Food drops through this housing onto a turning grater drum. Take the drum's axis as datum, x toward the outlet and z up. The drum has a flange of 41 mm radius from x 56 to 59, a back of 36 mm radius at x −18.5 and a journal of 9.5 mm radius from there to x −31, where the crank's boss bears. Its teeth sweep a radius of 37.6 mm at x 56, shrinking backward by 1.5°. A rounded-square pusher, centred at x 19, is 57.1 mm wide at z 94, where its rim must land; it narrows downward by 0.6° a side and has a key groove 2.4 wide and 2.5 deep in front. Below, a stand offers a saddle of 41 to 41.5 mm radius and a socket 21.6 wide, from x −16.1 to a round front at x 13 that leans 10° forward as it rises, with its floor at z −67.5 and a 13 mm latch window in its back, topped at z −56.9. Pressing brings 60 N and cutting 70 N. It's lifted off and washed at 60 °C; 200,000 are needed yearly.

Barrel, chute, both bearings and plug are one ABS moulding, parted at the barrel's axis, with slides for the bore and the back.

The flange's seat and the rear bearing, 10 mm long behind a 1.5 mm lead-in, have 0.25 mm of play a side. The bore between them slopes by 1.5° like the teeth, so their gap stays near 0.65 mm from end to end, and the slope serves as draft.

The chute leaves 0.4 mm round the pusher. Its wall is 1.8 mm at the top and thickens downward, as inside and outside draft opposite ways. A rib 1.2 mm wide fits the pusher's groove.

Under the barrel a hollow plug, 21.4 mm wide, fills the stand's socket with 0.1 mm a side. Its back holds a springy hook, 12 mm wide and 1.5 thick, with a 1.1 mm barb. There is 2.8 mm of room in front of the hook, so a finger can press it clear of the window.

The model, in FreeCAD:

```python
"""Head. Its origin lies on the drum's axis, but TENON_Z, HOOK_Z and NECK_TOP count from a level AXIS_Z below it."""

import FreeCAD as App
import Part
from FreeCAD import Vector
from math import radians, sin, sqrt, tan

WALL, DRAFT = 2.5, 0.6
TAPER = tan(radians(DRAFT))
PLAY = 0.25  # a side, in running fits
AXIS_Z = 150
MOUTH_X, BEAD_X, BACK_X = 59, 52.5, -26
BEAD_R, BARREL_R, BARREL_BACK_R = 44.5, 41.5, 41
BORE_R, FLOOR_X, COLLAR_X = 38.3, -19.5, -31  # bore and rear bearing
CONE = 1.5  # of the head's bore, the drum's skin and the pusher's foot
SLOPE = tan(radians(CONE))
CHUTE_X, CHUTE_FOOT, CHUTE_TOP = 19, 15, 94
CHUTE_W, CHUTE_BULGE, CHUTE_CORNER, CHUTE_WALL = 61.5, 4, 10, 1.8
CHUTE_RIB_H, CHUTE_RIB_W = 2.5, 1.2  # lets the pusher in one way only
TENON_Z, TENON_BACK_X, TENON_FRONT_X, TENON_W = 83, -16, 13, 21.4
TENON_WALL = 2.2
HOOK_W, HOOK_T, HOOK_BARB, HOOK_Z, HOOK_ROOM = 12, 1.5, 1.1, 93, 2.8  # its latch
FLANGE_R = 41
FLANGE_T = 3
FLANGE_X = MOUTH_X - FLANGE_T
JOURNAL_R = 9.5
NECK_TOP = 122
LEAN = 10  # of the rib on the plug's front, which follows the socket


def polygon_face(*points):
    return Part.Face(Part.makePolygon([*points, points[0]]))


def turned(*points, rounds=()):
    """A body of revolution from (x, radius) points; rounds: (index of a point, radius)."""
    corners = [Vector(x, 0, r) for x, r in points]
    radii = dict(rounds)
    edges, last = [], corners[0]
    for i in range(1, len(corners)):
        corner = corners[i]
        if i not in radii:
            edges.append(Part.makeLine(last, corner))
            last = corner
            continue
        radius = radii[i]
        back = (corners[i - 1] - corner).normalize()
        ahead = (corners[(i + 1) % len(corners)] - corner).normalize()
        half_angle = back.getAngle(ahead) / 2
        reach = radius / tan(half_angle)
        start, end = corner + back * reach, corner + ahead * reach
        middle = corner + (back + ahead).normalize() * (radius / sin(half_angle) - radius)
        edges.append(Part.makeLine(last, start))
        edges.append(Part.Arc(start, middle, end).toShape())
        last = end
    edges.append(Part.makeLine(last, corners[0]))
    return Part.Face(Part.Wire(edges)).revolve(Vector(0, 0, 0), Vector(1, 0, 0), 360)


def chute_loft(*levels, flare):
    """The chute's rounded square with bulging sides, through levels of (z, inset). Its draft widens it upward (flare 1) or downward (-1)."""
    half = CHUTE_W / 2
    side_r = ((half - CHUTE_BULGE) ** 2 + CHUTE_BULGE**2) / (2 * CHUTE_BULGE)
    offset = side_r - half  # of a side's centre, beyond the chute's axis
    reach = side_r - CHUTE_CORNER  # from a side's centre to a corner's
    c = (sqrt(2 * reach**2 - offset**2) - offset) / 2  # centre of the corner's round
    outlines = []
    for z, inset in levels:
        inset += flare * (CHUTE_TOP - z) * TAPER
        mid = half - inset
        corner_r = CHUTE_CORNER - inset
        a = c + c * corner_r / reach  # where side and corner meet
        b = c + (c + offset) * corner_r / reach
        m = c + corner_r * sqrt(0.5)
        ring = [
            Vector(CHUTE_X + x, y, z)
            for x, y in (
                (a, b), (0, mid), (-a, b), (-m, m), (-b, a), (-mid, 0), (-b, -a), (-m, -m),
                (-a, -b), (0, -mid), (a, -b), (m, -m), (b, -a), (mid, 0), (b, a), (m, m), (a, b))
        ]
        outlines.append(Part.Wire([Part.Arc(*ring[i:i + 3]).toShape() for i in range(0, 16, 2)]))
    return Part.makeLoft(outlines, True, True)


def neck_prism(z, back_x, front_x, width, flare, leans):
    """A round-nosed prism from z up, whose back and nose lean forward. Its draft widens it upward (flare 1) or narrows it (-1)."""
    outlines = []
    for rise in (0, NECK_TOP - z):
        grow = flare * rise * TAPER
        back, front = (x + rise * tan(radians(lean)) for x, lean in zip((back_x - grow, front_x + grow), leans))
        y = width / 2 + grow
        level = z + rise
        p1, p2 = Vector(front - y, y, level), Vector(back, y, level)
        p3, p4 = Vector(back, -y, level), Vector(front - y, -y, level)
        outlines.append(Part.Wire([
            Part.makeLine(p1, p2),
            Part.makeLine(p2, p3),
            Part.makeLine(p3, p4),
            Part.Arc(p4, Vector(front, 0, level), p1).toShape(),
        ]))
    return Part.makeLoft(outlines, True, True)


def head_bore():
    """The room for the drum: rear bearing with its lead-in, bore, and the seat of the flange."""
    bearing_r, seat_x = JOURNAL_R + PLAY, FLANGE_X - PLAY
    return turned(
        (COLLAR_X, 0), (COLLAR_X, bearing_r), (FLOOR_X - 1.5, bearing_r + 0.1), (FLOOR_X, bearing_r + 1.6),
        (FLOOR_X, BORE_R - (seat_x - FLOOR_X) * SLOPE), (seat_x, BORE_R), (seat_x, FLANGE_R + PLAY),
        (MOUTH_X, FLANGE_R + PLAY + 0.05), (MOUTH_X, 0), rounds=[(4, 0.6)])


def drafted_bars(back, front, y, grow):
    """Two bars of the same foot, from TENON_Z up. The front of one moves out by grow, and so do the sides of the other."""
    deep = polygon_face(
        Vector(back, -y, TENON_Z), Vector(front, -y, TENON_Z),
        Vector(front + grow, -y, NECK_TOP), Vector(back, -y, NECK_TOP),
    ).extrude(Vector(0, 2 * y, 0))
    wide = polygon_face(
        Vector(back, -y, TENON_Z), Vector(back, y, TENON_Z),
        Vector(back, y + grow, NECK_TOP), Vector(back, -y - grow, NECK_TOP),
    ).extrude(Vector(front - back, 0, 0))
    return deep, wide


def tenon():
    """A tube under the barrel. A hook in its back clicks into the pedestal, and is pressed in to lift the head off"""
    rise, room_x = NECK_TOP - TENON_Z, TENON_BACK_X + HOOK_T + HOOK_ROOM
    barb_x = TENON_BACK_X - HOOK_BARB
    slot_y, hook_y = HOOK_W / 2 + HOOK_ROOM, HOOK_W / 2
    slot_back, hook_x = room_x - 3 * HOOK_ROOM, room_x - HOOK_ROOM
    grow = rise * TAPER

    # the slot narrows upward, and the hook in it thickens with rounded corners
    deep, wide = drafted_bars(slot_back, room_x, slot_y, -grow)
    room = deep.common(wide)
    deep, wide = drafted_bars(slot_back, hook_x, hook_y, grow)
    corner = Part.makeCone(0, grow, rise, Vector(hook_x, hook_y, TENON_Z), Vector(0, 0, 1), 90)
    hook = deep.multiFuse([wide, corner, corner.mirror(Vector(0, 0, 0), Vector(0, 1, 0))])
    slot = room.cut(hook)

    barb_y = HOOK_W / 2 - 0.5
    barb = polygon_face(*[
        Vector(x, -barb_y, z)
        for x, z in (
            (TENON_BACK_X + 0.5, TENON_Z), (TENON_BACK_X + 0.5, HOOK_Z), (barb_x, HOOK_Z),
            (barb_x, TENON_Z + 4), (TENON_BACK_X, TENON_Z + 1))
    ]).extrude(Vector(0, 2 * barb_y, 0))
    return (
        neck_prism(TENON_Z, TENON_BACK_X, TENON_FRONT_X, TENON_W, 1, (0, 0))
        .fuse(neck_prism(TENON_Z, TENON_FRONT_X - TENON_WALL, TENON_FRONT_X, TENON_WALL, 1, (0, LEAN)))
        .cut(neck_prism(TENON_Z, room_x + TENON_WALL, TENON_FRONT_X - TENON_WALL, TENON_W - 2 * TENON_WALL, -1, (0, 0)))
        .cut(slot)
        .fuse(barb)
        .translated(Vector(0, 0, -AXIS_Z))
    )


def chute_rib():
    """A bar down the chute's front wall. It thickens downward."""
    length = 4 * CHUTE_RIB_H
    edge_x = CHUTE_X + CHUTE_W / 2 - CHUTE_WALL - CHUTE_RIB_H
    end_x = edge_x + length  # beyond the wall's face
    outlines = []
    for z in (CHUTE_FOOT, CHUTE_TOP):
        grow = (CHUTE_TOP - z) * TAPER
        x, y, r = edge_x - grow, CHUTE_RIB_W / 2 + grow, 0.5 + grow
        m = r * (1 - sqrt(0.5))
        p1, p2, p3 = Vector(end_x, y, z), Vector(x + r, y, z), Vector(x, y - r, z)
        p4, p5, p6 = Vector(x, r - y, z), Vector(x + r, -y, z), Vector(end_x, -y, z)
        outlines.append(Part.Wire([
            Part.makeLine(p1, p2),
            Part.Arc(p2, Vector(x + m, y - m, z), p3).toShape(),
            Part.makeLine(p3, p4),
            Part.Arc(p4, Vector(x + m, m - y, z), p5).toShape(),
            Part.makeLine(p5, p6),
            Part.makeLine(p6, p1),
        ]))
    return Part.makeLoft(outlines, True, True)


collar_r, wall_x = JOURNAL_R + PLAY + WALL, FLOOR_X - WALL
barrel = turned(
    (COLLAR_X, 0), (COLLAR_X, collar_r), (wall_x, collar_r + 0.3), (wall_x, BARREL_BACK_R - WALL - 0.3), (BACK_X, BARREL_BACK_R - WALL),
    (BACK_X, BARREL_BACK_R), (BEAD_X, BARREL_R), (BEAD_X + 0.6, BEAD_R), (MOUTH_X, BEAD_R), (MOUTH_X, 0),
    rounds=[(2, 1.5), (3, 1), (5, 1.5), (7, 2), (8, 2)])
head = (
    barrel
    .fuse(chute_loft((CHUTE_FOOT, 0), (CHUTE_TOP, 0), flare=-1))
    .fuse(tenon())
    .cut(chute_loft((CHUTE_FOOT, CHUTE_WALL), (CHUTE_TOP, CHUTE_WALL), flare=1).cut(chute_rib()))
    .cut(head_bore())
    .removeSplitter()
)

result = head
Part.show(result)
```
